For drop-by-drop dosing, a screw pushes a burette's valve button in and stays where it is left. Lengths are from the screw's tip.

- It runs in a tapped plastic crossbar, M5 × 0.8, 10.5 mm long. With the valve shut, the crossbar's outer face is 11.5 mm from the tip.
- The acetal button starts 0.5 mm ahead of the tip and is pushed in by 3.6 mm, against 29 N at the end. Its face bulges towards the screw, as part of a cylinder of 23.5 mm radius whose axis lies square to the screw's.
- A plastic finger knob sits on the outer end. Its collar starts 15.6 mm from the tip and acts as the stop; the knob may reach to about 30 mm.
- The knob must neither turn nor pull off. Torque in use is up to 30 N mm.
- Splashes of dilute acid and alkali, 5 to 40 °C.
- 5,000 a year.

Splashes rule out plated steel, so it is stainless 304. The shape suits cold heading from wire: one blow forms point and head, then thread and knurl are rolled, with no chips at all.

The thread runs from the tip to 16.6 mm. That is 1 mm past the collar's face, so the full 4.1 mm of travel is on good thread. The tip is bevelled to a flat 2.4 mm across. On the button's curved face only a strip of it bears, 2.4 mm long and, with acetal at 2.8 GPa, about 0.67 mm wide: 29 N on 1.6 mm² is 18 MPa, with a peak of 23 MPa. Acetal, which yields near 65 MPa, bears that, and the small flat keeps friction torque low. The fine lead gives 0.8 mm a turn and locks itself.

Beyond the thread a knurled shank of 4.5 mm keys the knob against turning. A head 6.5 mm across and 2 mm thick keeps it from pulling off. Overall it is 26 mm long, so the head lies buried in the knob.

The part in CadQuery (millimetres):

```python
"""Spindle. From its tip along z: M5 thread, then a knurled shank and a head, which lie in the knob."""

import cadquery as cq

BUTTON_FACE = -29.5
YOKE_FRONT = -41.5
SCREW_D = 5
SCREW_GAP = 0.5
SPINDLE_L, BLANK_D, SPINDLE_HEAD_D, SPINDLE_HEAD_H = 26, 4.5, 6.5, 2
SCREW_STROKE = 3.6  # the flow is full long before the collar lands
SCREW_TRAVEL = SCREW_GAP + SCREW_STROKE
SCREW_TIP = BUTTON_FACE - SCREW_GAP
KNOB_Z = SCREW_TIP - YOKE_FRONT + SCREW_TRAVEL  # from the spindle's tip to the collar

# its rolled knurl is drawn plain
thread, blank, head, neck = SCREW_D / 2, BLANK_D / 2, SPINDLE_HEAD_D / 2, SPINDLE_L - SPINDLE_HEAD_H
spindle = (
    cq.Workplane("XZ")
    .polyline([(0, 0), (1.2, 0), (thread, 1.2), (thread, KNOB_Z + 1), (blank, KNOB_Z + 1), (blank, neck),
               (head, neck), (head, SPINDLE_L), (0, SPINDLE_L)])
    .close()
    .revolve(360, (0, 0), (0, 1))
    .faces(">Z").edges().fillet(0.5)
)

result = spindle
```
